This panel closes an opening in a robot vacuum's left flank and lets the fan's air out. We need 100,000 a year.

Datum: the robot's vertical axis at the floor; x points out through the panel's middle, y to the rear, z up.

- Shell: 2 mm thick, outer radius 163.5 at z 20.5, leaning in 1.5°. Its opening runs up from z 27, 54.8 wide there and 52.3 wide at its top, z 53.15. The shell comes down from above, after the panel.
- Chassis: its rim continues the wall below z 27 and thickens inward, to 2.2 mm at z 24. Two fins, at y ±26.2 to ±28.6 and up to z 50, end 3.85 behind the outer surface.
- Exhaust duct: it ends at about x 153, with an opening from y −22.6 to 7.2 and z 31.8 to 49.6. A foam frame, 3 thick and 4 wide, seals it and wants squeezing to about 2.

Air: about 5 l/s. Fingers must stay out. No loose fasteners, please.

The shell, rim and fins already surround the panel, so they can hold it. A flange reaches almost 2 mm past the opening at the sides and top, and 3 mm down behind the chassis rim. Its back lies 3.7 mm behind the outer surface, which leaves 0.15 mm to the fins. No screw or glue is needed. The flange's front face lies 2.15 mm behind the outer surface. Carried straight down, its foot would overlap the rim, 2.21 mm thick at z 24, by 0.06 mm. Over the lowest 3 mm the front face therefore leans back by 0.2 mm, which leaves 0.14 mm to the rim there.

It is injection moulded in ABS and pulled square to its face. The face is 2 mm thick and follows the shell's curve and lean.

The duct's foam needs a flat seat, which a curved panel lacks. A collar therefore runs back to x 155 and ends in a flat rim 1.3 mm wide that lands on the foam all round.

Five rows of slots, 1.7 mm high and up to 5 mm long, are staggered like bricks, so webs tie the face together and fingers stay out. They open about 200 mm². At 5 l/s the air leaves at 25 m/s. That speed takes 375 Pa, and the slots' sharp entries about half as much again, so they cost about 560 Pa; that is the price of the small slots.

CAD program (FreeCAD, mm):

```python
"""Vent panel."""

import FreeCAD as App
import Part
from FreeCAD import Vector
from math import radians, tan

WALL = 2
RIB_DRAFT = 0.6
BODY_R = 163.5
LEAN = 1.5  # the flanks lean in toward the top
SKIRT_Z = 20.5
SEAM_Z = 27  # between black chassis and white shell
PANEL_TOP = 53
PANEL_W, PANEL_TOP_W = 54.5, 52
VENT_Y, VENT_FIELD, VENT_PITCH, VENT_L, VENT_H = -7.5, 30.6, 6.6, 5, 1.7
VENT_Z, VENT_ROW, VENT_ROWS = 32.5, 4.1, 5
VENT_MOUTH, COLLAR_X = (-22.6, 7.2, 31.8, 49.6), 155  # behind the slots: from y, to y, from z, to z


def flank_r(z, proud=0):
    return BODY_R + proud - (z - SKIRT_Z) * tan(radians(LEAN))


def outline(points):
    return Part.makePolygon(points + points[:1])


def turned(profile, start=-15, arc=30):
    """Revolves an outline in r and z about the upright axis."""
    face = Part.Face(outline([Vector(r, 0, z) for r, z in profile]))
    face.rotate(Vector(0, 0, 0), Vector(0, 0, 1), start)
    return face.revolve(Vector(0, 0, 0), Vector(0, 0, 1), arc)


def panel_outline(more, x, low=SEAM_Z):
    """A block 20 deep along +x with the panel's outline, its top corners rounded."""
    bottom, top = PANEL_W / 2 + more, PANEL_TOP_W / 2 + more
    high = PANEL_TOP + more
    face = Part.Face(outline([Vector(x, -bottom, low), Vector(x, bottom, low), Vector(x, top, high), Vector(x, -top, high)]))
    block = face.extrude(Vector(20, 0, 0))
    corners = [e for e in block.Edges if e.BoundBox.XLength > 10 and e.CenterOfMass.z > high - 0.1]
    return block.makeFillet(max(1.5 + more, 0.5), corners)


def flank_panel():
    """The plain panel, facing +x, with a flange that the shell traps."""
    def skin(a, b):
        return [(flank_r(20, a), 20), (flank_r(20, b), 20), (flank_r(60, b), 60), (flank_r(60, a), 60)]

    plate = turned(skin(-WALL - 0.2, 0)).common(panel_outline(0, 150))

    back, front = -WALL - 1.7, -WALL - 0.15
    low = front - (SEAM_Z - 20) * 0.2 / 3  # below the seam it leans back 0.2 in 3, clear of the chassis's thicker rim
    flange = turned([(flank_r(20, back), 20), (flank_r(20, low), 20), (flank_r(SEAM_Z, front), SEAM_Z), (flank_r(60, front), 60), (flank_r(60, back), 60)])
    flange = flange.common(panel_outline(2, 150, SEAM_Z - 3))

    opening = turned(skin(-WALL - 3, -WALL)).common(panel_outline(-1.5, 150, SEAM_Z + 1.5))
    return plate.fuse(flange).removeSplitter().cut(opening)


def vent_mouth(more, x):
    y0, y1, z0, z1 = VENT_MOUTH
    y0, y1, z0, z1 = y0 - more, y1 + more + 0.6, z0 - more, z1 + more
    return outline([Vector(x, y0, z0), Vector(x, y1, z0), Vector(x, y1, z1), Vector(x, y0, z1)])


def tapered_mouth(more, x0, x1):
    """The vent's mouth from x0 to x1, its sides leaning in by the draft."""
    lean = abs(x1 - x0) * tan(radians(RIB_DRAFT))
    return Part.makeLoft([vent_mouth(more, x0), vent_mouth(more - lean, x1)], True, True)


slots = []
for row in range(VENT_ROWS):
    count = 5 + row % 2
    z = VENT_Z + row * VENT_ROW - VENT_H / 2
    for i in range(count):
        y = VENT_Y + (i - (count - 1) / 2) * VENT_PITCH
        y0 = max(y - VENT_L / 2, VENT_Y - VENT_FIELD / 2)
        y1 = min(y + VENT_L / 2, VENT_Y + VENT_FIELD / 2)
        slots.append(Part.makeBox(20, y1 - y0, VENT_H, Vector(150, y0, z)))

# a flat collar for the exhaust's gasket
collar = tapered_mouth(2.2, BODY_R, COLLAR_X).cut(tapered_mouth(0.8, COLLAR_X, BODY_R))
collar = collar.common(turned([(150, 20), (flank_r(20, -1), 20), (flank_r(60, -1), 60), (150, 60)]))

panel = flank_panel().fuse(collar).removeSplitter()
panel = panel.cut(slots).removeSplitter()

result = panel
Part.show(result)
```
